Design the bearing housing of a heavy swivel castor, 800 a year. Datum: z = 0 at the underside of the castor's mounting plate, z upward on the swivel axis.

The plate is 4.76 thick with a 54.2 hole; the housing is welded to it. Above, it stands in a square tube, 57.1 inside, reached through a 56 hole. Below, a turning disc has its face at z = -4.

Inside run two taper roller bearings 32005 (25 x 47 x 15, cup 11.5 wide), back to back. The lower cone's back is at z = 4.5 and the upper one's at 37.5. A 30 x 47 x 7 lip seal closes the bottom, and a pressed cap for a 47 bore closes the top.

The wheel pushes up with 5.6 kN, 52.5 off the axis. Floor grit and grinding dust are everywhere.

The wheel's push reaches the lower cup and has to get from there into the plate. A rib 3 thick with a 41 bore fills the space between the two bearings and takes both cups. At the bottom a collar, 58 x 3, seats under the plate. It bears on about 335 mm²; push and offset together give about 80 MPa at its edge, and it squares the hub for welding.

The body is 54 outside, which passes the 56 hole, and 43 high. The bores are 46.97, a press fit for the cups, and leave a wall of 3.5. The lower bore is 22.5 deep and holds bearing and seal; the upper is 17.5 deep, with a lip above the bearing for the cap. The collar stays 1 clear of the turning disc.

I turn it from S355 tube because that welds well. The seats are ground after welding, which would otherwise leave them out of round.

The model, in CadQuery:

```python
"""Swivel hub, drawn up from z = 0 at the collar's underside, which is z = -3 in the brief. The constants ending in _Z are heights above the floor."""

import cadquery as cq

PLATE = 9.53
CASTOR_T = 4.76
HEIGHT = 914.4
DEPTH = 152.4
BOX_Z = HEIGHT - DEPTH
LEG_L = 560
LEG_Z = BOX_Z - PLATE - LEG_L
CASTOR_Z = LEG_Z - PLATE - CASTOR_T  # underside of its plate
GAP = 0.5
TAPER_OD = 47
TAPER_T = 15
SEAL_W = 7
HUB_D, HUB_COLLAR, HUB_RIB, HUB_LIP, CUP_SEAT = 54, (58, 3), (41, 3), 2.5, TAPER_OD - 0.03  # the cups' seats are ground to P7
HUB_Z = CASTOR_Z - HUB_COLLAR[1]
RIB_Z = HUB_Z + SEAL_W + GAP + TAPER_T
CONE_Z = RIB_Z + HUB_RIB[1] + TAPER_T  # the upper cone's back
HUB_H = CONE_Z + HUB_LIP - HUB_Z

hub = (
    cq.Workplane("XY")
    .circle(HUB_COLLAR[0] / 2)
    .extrude(HUB_COLLAR[1])
    .faces(">Z")
    .workplane()
    .circle(HUB_D / 2)
    .extrude(HUB_H - HUB_COLLAR[1])
    .faces(">Z")
    .workplane()
    .cboreHole(HUB_RIB[0], CUP_SEAT, TAPER_T + HUB_LIP)
    .faces("<Z")
    .workplane()
    .hole(CUP_SEAT, RIB_Z - HUB_Z)
)

result = hub
```
